Users lose small pump tips, so this one has to stay on the hose for good, whether in use or not. It fills plug valves with bores of 7 to 10 mm and has to push open the flap behind the bore.

Where it lives: the hose ends in a fitting with a neck 18 mm in diameter and 13 mm long, between a flange and a hose cuff that are both 23.5 mm across. Before the cuff is fitted, you can reach the neck over a barbed tail 20.6 mm across.

Where it works: the same fitting has a socket whose mouth is 29 mm beyond the cuff's edge. Its bore is 13.7 mm, narrowing evenly to 12.4 mm at 22 mm depth. The tip is pushed in by hand and twisted out.

Pressure is up to 0.3 bar; this tip may slow the pumping. Sand and sea water. 50,000 a year, and no extra assembly step beyond putting it in place.

I mould tip, strap and ring as one piece of HDPE, which bends again and again without cracking. Strap and ring lie flat in the plane of the tip's flange, so the mould needs only one flat parting and no slides.

The ring has a 21 mm bore. It clears the 20.6 mm tail, yet cannot pass the 23.5 mm flange or the cuff, so fitting the hose locks it on. The strap is 4 × 2 mm. It curls round the ring before it runs to the tip, 64 mm away, which gives it more free length than a straight one.

The shank tapers from 14 to 12.7 mm, like the socket, and wedges before its 20 mm flange lands.

The spout goes from 10.5 to 6 mm over 41 mm, with a 45 degree cut that leads with a point against the flap. It seals from 6.6 mm upwards. The bore ends at 4 mm, so this tip does slow the pumping.

The part in FreeCAD (millimetres):

```python
"""Small nozzle. One moulding with its tether and keeper ring, which lie flat in the plane of its flange."""

import FreeCAD as App
import Part
from FreeCAD import Vector
from math import atan2, cos, degrees, radians, sin, tan

WALL, DRAFT = 2.5, 0.6
SLOPE = 0.03
SHANK_D, SHANK_L, STOP_D, STOP_T = 14, 22, 20, 2.2
SMALL_TAPER = (10.5, 6, 41, 45)
RING_D, RING_BORE, STRAP_W, STRAP_T = 26.5, 21, 4, 2
CURL_AT, CURL_R, CURL_FROM, REACH = (-4, -3), 15.5, 65, 64


def lean(length):
    """What the draft takes off a side over this length."""
    return length * tan(radians(DRAFT))


def nozzle(root, tip, length, slant):
    """Taper shank, stop flange and a spout whose slanted tip opens a plug valve's flap."""
    shank_r = SHANK_D / 2 - SLOPE * SHANK_L
    r = shank_r - 1.2
    points = [
        (shank_r, -SHANK_L), (SHANK_D / 2, 0), (STOP_D / 2, 0.2), (STOP_D / 2, STOP_T),
        (root / 2, WALL), (tip / 2, WALL + length),
        # bore
        (tip / 2 - 1, WALL + length), (root / 2 - 1.7, WALL), (r - lean(SHANK_L), -1), (r, -SHANK_L),
    ]
    profile = Part.makePolygon([Vector(x, 0, z) for x, z in points + points[:1]])
    spout = Part.Face(profile).revolve(Vector(0, 0, 0), Vector(0, 0, 1), 360)

    height = WALL + length - (tip / 2 - 1.3) * tan(radians(slant))
    above_tip = Part.makeBox(STOP_D, STOP_D, STOP_D, Vector(-STOP_D / 2, -STOP_D / 2, 0))
    above_tip.rotate(Vector(0, 0, 0), Vector(1, 0, 0), -slant)
    above_tip.translate(Vector(0, 0, height))
    return spout.cut(above_tip)


def on_arc(centre, radius, angle):
    return Vector(
        centre[0] + radius * cos(radians(angle)),
        centre[1] + radius * sin(radians(angle)),
        STOP_T - STRAP_T,
    )


def arc(centre, radius, start, end):
    points = [on_arc(centre, radius, angle) for angle in (start, (start + end) / 2, end)]
    return Part.Arc(*points).toShape()


# The strap curls round the ring, then runs in a wide tangent arc to the flange
run_x = REACH - SHANK_D / 2 - CURL_AT[0]
run_y = -STRAP_W - (CURL_AT[1] - CURL_R)
run_r = (run_x**2 + run_y**2) / (2 * run_y)
run_at = (CURL_AT[0], CURL_AT[1] - CURL_R + run_r)
run_angle = 2 * degrees(atan2(run_y, run_x))
half = STRAP_W / 2

outline = Part.Wire([
    arc(CURL_AT, CURL_R + half, CURL_FROM, 270),
    arc(run_at, run_r + half, 270, 270 + run_angle),
    Part.LineSegment(
        on_arc(run_at, run_r + half, 270 + run_angle), on_arc(run_at, run_r - half, 270 + run_angle)
    ).toShape(),
    arc(run_at, run_r - half, 270 + run_angle, 270),
    arc(CURL_AT, CURL_R - half, 270, CURL_FROM),
    Part.LineSegment(
        on_arc(CURL_AT, CURL_R - half, CURL_FROM), on_arc(CURL_AT, CURL_R + half, CURL_FROM)
    ).toShape(),
])
strap = Part.Face(outline).extrude(Vector(0, 0, STRAP_T))

ring_at = Vector(0, 0, STOP_T - STRAP_T)
ring = Part.makeCylinder(RING_D / 2, STRAP_T, ring_at)
bore = Part.makeCylinder(RING_BORE / 2, STRAP_T, ring_at)
tether = strap.fuse(ring).cut(bore)

spout = nozzle(*SMALL_TAPER)
spout.translate(Vector(REACH, 0, 0))

result = tether.fuse(spout).removeSplitter()
Part.show(result)
```
